- Ties the two side walls of a machine base together and carries two table beds. The same bar serves four places.
- Datum: middle of the bar's length and thickness, z = 0 on its top.
- Side walls: inner faces at x ±310, with M6 screws at z −8 and −24.
- Beds, through a sheet deck on the top: M4 screws at x ±97 and ±203.
- Rear panel, at one of the places: M4 at x ±100, z −19.
- Cable clips below, at another: M4 at x ±234.
- Load: 420 N down at x = 150 while 130 N stands at x = −150, or the other way round.
- Indoors, hidden inside the base. Low mass is wanted.
- 240 a year.

A straight tie with holes needs no more than stock flat bar: 6061-T6, 12.7 x 31.75 mm, sawn to 620 mm and drilled in a jig. The thickness leaves metal round the M6 end threads, which run 15 mm deep.

Sixteen 18 mm holes along the middle take out weight where bending stress is low. They are spaced to miss the threads from the top, bottom and ends.

The worst section is the hole at x = 150, right under a bed. The moment there is about 55 N m. With the hole taken out, I = 12.7 x (31.75³ − 18³) / 12 = 27,700 mm⁴, so the stress is 55,000 x 15.9 / 27,700 = 32 MPa, far below the alloy's yield.

All patterns are symmetrical left to right, and one bar carries every thread that any of the four places needs.

CAD program (CadQuery, mm):

```python
"""Cross bar."""

import cadquery as cq

BOTH = (-1, 1)
THREAD_PITCH = {2: 0.4, 3: 0.5, 4: 0.7, 5: 0.8, 6: 1.0, 8: 1.25}
TAP_DRILL = {2: 1.6, 3: 2.5, 4: 3.3, 5: 4.2, 6: 5.0, 8: 6.8}
BASE_HALF = 330
SIDE_T = 20
INNER_HALF = BASE_HALF - SIDE_T
BAR_T, BAR_H = 12.7, 31.75  # cross bars
BAR_SCREW_Z = (-8, -24)  # from the bar's top
BAR_SIDE_X, BAR_SIDE_Z = 100, -19
BAR_HOLE_D, BAR_HOLE_X = 18, (14, 42, 70, 122, 150, 178, 220, 270)  # lightening holes
LOOP_X = 258
CLIP_SCREW = 24
TABLE_X = 150
BED_SCREW_X = 53


def tapped(body, m, face, line, depth):
    """Blind threads along the x of a face's plane (the tap drill goes three pitches further)."""
    spots = [(x, 0) for x in line]
    return (
        body.copyWorkplane(cq.Workplane(face))
        .pushPoints(spots)
        .hole(m, depth)
        .pushPoints(spots)
        .hole(TAP_DRILL[m], depth + 3 * THREAD_PITCH[m])
    )


def through(d, spots):
    """Rods across the bar's thickness."""
    return cq.Workplane("XZ").pushPoints(spots).circle(d / 2).extrude(BAR_T, both=True)


def bar_blank():
    blank = cq.Workplane("XY").box(2 * INNER_HALF, BAR_T, BAR_H).translate((0, 0, -BAR_H / 2))
    for s in BOTH:
        end = cq.Plane(origin=(s * INNER_HALF, 0, 0), xDir=(0, 0, 1), normal=(s, 0, 0))
        blank = tapped(blank, 6, end, BAR_SCREW_Z, 15)
    return blank


BED_SCREW_LINES = [s * TABLE_X + t * BED_SCREW_X for s in BOTH for t in BOTH]

top = cq.Plane(origin=(0, 0, 0), xDir=(1, 0, 0), normal=(0, 0, 1))
bottom = cq.Plane(origin=(0, 0, -BAR_H), xDir=(1, 0, 0), normal=(0, 0, -1))

bar = bar_blank()
bar = tapped(bar, 4, top, BED_SCREW_LINES, 11.5)
bar = bar.cut(through(4, [(s * BAR_SIDE_X, BAR_SIDE_Z) for s in BOTH]))
bar = tapped(bar, 4, bottom, [s * (LOOP_X - CLIP_SCREW) for s in BOTH], 8.5)
bar = bar.cut(through(BAR_HOLE_D, [(s * x, -BAR_H / 2) for s in BOTH for x in BAR_HOLE_X]))

result = bar
```
